A lead screw closes a robot's claw by drawing this nut back; two links pass the pull to the jaws. Datum: screw axis and the floor of the slot in which the nut slides; x forward.

- Steel screw Tr14x2, threaded from x = 4 to 38, turned with 15 N m, which the motor's control cuts to 4 over the nut's last 2 mm before the opening stop.
- The slot is 24.2 mm wide and its walls end at x = 31. Plates above and below are 38 mm apart. Each has a central guide key, 8 mm wide and 3 mm proud, whose rear end is at x = 30.5.
- The nut's rear face travels from x = 0 to 24.5, where the keys must stop it. With a drum held it is at 3.5.
- Two links, 19.4 mm thick with 12.1 mm eyes, pull 12 mm either side of the axis, at x = 53.9 with a drum held. Their pins are 12 x 35 mm, centred in the nut's height.
- Pull with a drum held: 14.5 kN in all.
- Greased, but open to water and grit. 40 a year.

Thread and slide rub on steel under load, so the nut is phosphor bronze. Forty a year are milled from sawn blocks.

The body is 24 mm wide and 37.8 high, with 0.1 mm of play to slot and plates. Its thread is 38 mm long. With a drum held, about 33 mm of screw is engaged, or 16.5 turns and 670 mm² of flank, at 22 MPa. Wide open only some 12 mm is engaged, so full force there would mean nearly 60 MPa. That end is for moving, not for squeezing.

Ahead of the slot the nut widens to 47 mm and forks. The 20 mm gap takes the links, and each 8.9 mm prong holds the 12 mm pins by a press fit. The pins reach 7.5 mm into each prong, and bear there with about 40 MPa.

Grooves 8.2 mm wide and 3.3 deep run along the guide keys, which take the screw's torque. They begin 6 mm from the rear face. That solid heel meets the keys' ends after 24.5 mm of travel and is the opening stop. At 4 N m the screw presses it on them with just under 4 kN, or some 80 MPa.

The model, in CadQuery:

```python
"""Grip nut, drawn where it stands with a drum held. x = 0 is midway between the jaws' pivots, 90 mm ahead of the slot's floor."""

import math
import cadquery as cq

TIGHT = 0.02
CLAW_X = 485
KEYS = {4: (4, 2.5, 1.8), 6: (6, 3.5, 2.8), 8: (7, 4, 3.3)}  # DIN 6885 A: height, depth in shaft and in hub
SPINDLE_END = 366
SCREW_D = 14
JAW_Y = 47
EAR_R = 35
EAR_BACK = 10
LINK_L = 30
LINK_R = 11.5
LINK_PIN_D = 12
NUT_PIN_Y = 12
BASE_X = SPINDLE_END - CLAW_X
TONGUE_HALF = 19
GRIP_FACE = BASE_X - 3
SLOT_FLOOR = GRIP_FACE + 32
NUT_TRAVEL, NUT_LONG, NUT_HALF, NUT_PLAY, FORK_HALF = (-3.5, 21), 38, 12, 0.1, 10  # the jaws swing from -6 to 35 degrees
NUT_REAR, NUT_HEEL, GUIDE_KEY = SLOT_FLOOR - NUT_TRAVEL[0], 6, (8, 32)
NUT_GROOVE = (GUIDE_KEY[0] + 2 * NUT_PLAY, KEYS[GUIDE_KEY[0]][2])


def polar(r, angle, about=(0, 0)):
    return about[0] + r * math.cos(math.radians(angle)), about[1] + r * math.sin(math.radians(angle))


EAR = polar(EAR_R, 270 - EAR_BACK, (0, JAW_Y))
LINK_ANGLE = math.degrees(math.asin((EAR[1] - NUT_PIN_Y) / LINK_L))
NUT_PIN = polar(-LINK_L, LINK_ANGLE, EAR)


def nut_outline():
    x, wide = NUT_PIN[0], NUT_PIN_Y + LINK_R
    edge = [(x + LINK_R, wide, 11), (x - 4, wide, 8), (x - 16, NUT_HALF, 10), (NUT_REAR, NUT_HALF, 1)]
    return edge + [(u, -v, r) for u, v, r in edge[::-1]]


half = TONGUE_HALF - NUT_PLAY
fork_floor = NUT_REAR + NUT_LONG
groove_start = NUT_REAR + NUT_HEEL

nut = cq.Workplane("XY").polyline([(u, v) for u, v, r in nut_outline()]).close().extrude(half, both=True)
for u, v, r in nut_outline():
    nut = nut.edges("|Z").edges(cq.selectors.NearestToPointSelector((u, v, 0))).fillet(r)

fork = (
    cq.Workplane("XY")
    .box(-fork_floor, 2 * JAW_Y, 2 * FORK_HALF, centered=(False, True, True))
    .translate((fork_floor, 0, 0))
)
nut = nut.cut(fork)

for side in (-1, 1):
    key_groove = (
        cq.Workplane("XY", origin=(0, 0, side * half))
        .center(groove_start / 2, 0)
        .slot2D(-groove_start, NUT_GROOVE[0])
        .extrude(-side * NUT_GROOVE[1])
    )
    nut = nut.cut(key_groove)

screw_hole = cq.Workplane("YZ", origin=(NUT_REAR, 0, 0)).circle(SCREW_D / 2).extrude(NUT_LONG)
pin_holes = (
    cq.Workplane("XY")
    .pushPoints([(NUT_PIN[0], -NUT_PIN_Y), NUT_PIN])
    .circle((LINK_PIN_D - TIGHT) / 2)
    .extrude(half, both=True)
)
nut = nut.cut(screw_hole).cut(pin_holes)

result = nut
```
